Design the bracket that closes a motor housing at the rear, centres the rear bearing in it and carries the encoder. Datum: the housing's rear end and the motor axis, rearward positive.

- Housing: 14.00 square bore, R0.5 corners, 15 outside. The potted stator ends at -1.75.
- Bearing: 8 x 3, from -1 to 2, its outer ring bonded in. A separate plate on the rear face, at 2, takes the thrust. Shaft 4.06.
- Two M1.6 tie screws at (-5.515, 5.515) and opposite, heads on the rear face.
- Encoder: two M1.6 screws at (4.3, 4.3) and opposite; two 2 mm dowels, pressed 2 deep, at (-5.2, 2) and opposite.
- A lead board's tongue, 4.8 wide, stands against the housing's end from 5.0 above the axis upward. It is soldered from behind to pins that come from the stator.

The bearing brings 3.7 N radially. A hand on the encoder puts in 2.7 N m. 4,000 a year.

The bearing must sit true to the housing's bore, and the encoder true to the bearing. So I mill the bracket from 6061-T6 and cut spigot, bearing seat and dowel holes in one clamping, with a slotting cutter that reaches under the flange.

The spigot is 13.99 square with R0.6 corners, 1.6 long, and stops 0.15 short of the potting. Behind it is a 14.8 square flange, 2.0 thick.

The seat is 8.02, which leaves a film for the adhesive. Its floor is 0.6 thick with a 6.4 opening, so it touches only the outer ring.

A channel 5.4 wide runs right through from 4.9 above the axis and is open at the top. The tongue goes in from behind, where the pins can be reached too. It leaves 0.9 of wall to the seat.

The encoder screws get M1.6 threads through the full 3.6. The dowel holes are reamed 2 deep, and their drill stops 0.56 short of the front. Tie screws pass through 1.8 holes.

The model, in CadQuery:

```python
"""Rear bracket, seen from behind: X to the right, Y up, Z rearward along the motor axis.

Z = 0 is the spigot's front end, 1.6 ahead of the housing's rear end.
A name that ends in _AT is a station, measured rearward from the face of the motor's front flange.
"""

import math
import cadquery as cq

FLANGE = 15
LEAD_IN = 0.3
M16 = (1.6, 0.35, 1.25)
DRILL_POINT = 118
FREE_D = 1.8  # clearance for M1.6
HOUSING_END_AT = 21.2
HOUSING_WALL = 0.5
HOUSING_BORE = FLANGE - 2 * HOUSING_WALL
SPIGOT = HOUSING_BORE - 0.01  # a push fit in the thin housing, which centres the rear bearing on the stator
SPIGOT_R = 0.6
TIE_PCD = 15.6
BEARING_D = 8
BEARING_W = 3
BONDED_SEAT_D = BEARING_D + 0.02  # the rear outer ring is bonded in, so that a side load cannot shift the code disc
BAND = 14.8
BAND_R = 1.2
BRACKET_END_AT = 23.2
BRACKET_AT = 19.6
ABUTMENT_D = 6.4  # touches the outer ring only
CHANNEL_W, CHANNEL_Y, CHANNEL_R = 5.4, 4.9, 1.1  # takes the lead board's tongue
DOWEL_X = 5.2
DOWEL_Y = 2
DOWEL_D = 2
DOWEL_DEEP = 2
REAM_STOCK, REAM_PAST = 0.2, 0.5  # the drill under a blind reamed hole
BASE_SCREW_XY = 4.3


def diagonal(offset, way):
    """Two opposite corners: way 1 is the diagonal of the encoder screws, -1 that of the tie screws."""
    return [(way * offset, offset), (-way * offset, -offset)]


def slope(angle):
    return math.tan(math.radians(angle))


TIE_XY = TIE_PCD / 2 / math.sqrt(2)
TIE_HOLES = diagonal(TIE_XY, -1)
BASE_HOLES = diagonal(BASE_SCREW_XY, 1)
DOWELS = [(-way * DOWEL_X, way * DOWEL_Y) for way in (1, -1)]


def turned(points):
    """A solid of revolution about Z through points (radius, z)."""
    return cq.Workplane("XZ").polyline(points).close().revolve(360, (0, 0, 0), (0, 1, 0))


def reamed(d, deep, stock=REAM_STOCK):
    """A blind reamed hole from z = 0 downward, over its deeper drilling."""
    core = (d - stock) / 2
    return turned([(0, 0), (0, -deep - REAM_PAST - core / slope(DRILL_POINT / 2)), (core, -deep - REAM_PAST), (core, -deep), (d / 2, -deep), (d / 2, 0)])


def rounded(width, radius, height):
    """A square block on z = 0 with rounded upright edges."""
    return cq.Workplane("XY").box(width, width, height, centered=(True, True, False)).edges("|Z").fillet(radius)


spigot_l, length = HOUSING_END_AT - BRACKET_AT, BRACKET_END_AT - BRACKET_AT
bracket = rounded(SPIGOT, SPIGOT_R, spigot_l).faces("<Z").edges().chamfer(LEAD_IN)  # spigot in the housing
bracket = bracket.union(rounded(BAND, BAND_R, length - spigot_l).translate((0, 0, spigot_l)))

seat, floor = BONDED_SEAT_D / 2, length - BEARING_W  # bearing seat
bracket = bracket.cut(turned([(0, 0), (ABUTMENT_D / 2, 0), (ABUTMENT_D / 2, floor), (seat, floor), (seat, length - LEAD_IN), (seat + LEAD_IN, length), (0, length)]))
bracket = bracket.cut(rounded(CHANNEL_W, CHANNEL_R, length).translate((0, CHANNEL_Y + CHANNEL_W / 2, 0)))

bracket = (
    bracket.faces(">Z")
    .workplane(origin=(0, 0, length))
    .pushPoints(TIE_HOLES)
    .hole(FREE_D)
    .pushPoints(BASE_HOLES)
    .hole(M16[0])
)
for x, y in DOWELS:
    bracket = bracket.cut(reamed(DOWEL_D, DOWEL_DEEP).translate((x, y, length)))

result = bracket
```
